The hollow iron base of a palletizing robot is closed from below by a thin round cover, and this seal lies between them.

- Opening in the base: 336 mm across, centred on the datum axis.
- Cover: a flat disc of 2 mm aluminium, 372 mm across on the same axis.
- Six M5 screws on a 352 mm circle, the first at 30 degrees, stand in cast bosses 10 mm across (slightly more at the foot).
- The cover rests on these bosses, 2 mm from the base's face, which stays as cast.
- Inside the opening there is free room.
- It must keep out dust and hose water between 0 and 40 °C, and the thin cover must not bow.
- 300 a year.

The gap is fixed at 2 mm by the bosses, and one of its faces is a rough casting. A solid rubber sheet would need a high force to fill that and would bow the cover between six screws. I use 3 mm foam, which the bosses let the screws squeeze by a third and no more. It must be soft closed-cell EPDM: open cells would let hose water through at this squeeze, and a firm grade would bow the cover more.

Even the soft grade bows it, so this need is missed as drawn. At a third of squeeze it presses with some 0.04 N/mm², which is 0.7 N on each millimetre of the 18 mm wide rim. The screws stand 176 mm apart, and about 35 mm of the cover's edge bends between them as a beam with fixed ends: 0.7 × 176⁴ / (384 × 70,000 × 35 × 2³ / 12) = 1.1 mm. The foam eases as the cover gives, so some 0.5 mm remains, which is half the squeeze. Six more screws must go midway between these, each with its boss, and this ring then needs twelve holes. At 91 mm apart the same sum gives 0.08 mm.

The outside follows the cover at 372 mm. Six 11 mm holes clear the bosses, so no foam is trapped under the cover's seats. They leave 4.5 mm of foam outside each boss.

Inside, the opening's edge is only 2.5 mm from each hole. A strip that thin would tear in handling, so I cut the bore to 326 mm and let the foam hang 5 mm into the opening. That makes the strip 7.5 mm wide. The ring is laser-cut from sheet, which needs no tool at this number.

The model, in FreeCAD:

```python
"""Floor gasket."""

import math
import FreeCAD as App
import Part
from FreeCAD import Vector


def polar(radius, angle, centre=(0, 0)):
    return centre[0] + radius * math.cos(math.radians(angle)), centre[1] + radius * math.sin(math.radians(angle))


def circle_of(count, diameter, start=0, centre=(0, 0)):
    return [polar(diameter / 2, start + 360 * k / count, centre) for k in range(count)]


def disc(diameter, z0, z1, centre=(0, 0)):
    return Part.makeCylinder(diameter / 2, abs(z1 - z0), Vector(*centre, min(z0, z1)))


BASE_MOUTH = 336
FLOOR_BOSS_D = 10  # the floor cover is drawn against bosses, which set the squeeze of its foam
FLOOR_COVER_THREADS = circle_of(6, 352, 30)

t, edge = 3, 372  # foam
holes = [*[(*p, FLOOR_BOSS_D + 1) for p in FLOOR_COVER_THREADS], (0, 0, BASE_MOUTH - 10)]

blank = disc(edge, 0, t)
for x, y, d in holes:
    blank = blank.cut(disc(d, 0, t, (x, y)))

result = blank
Part.show(result)
```
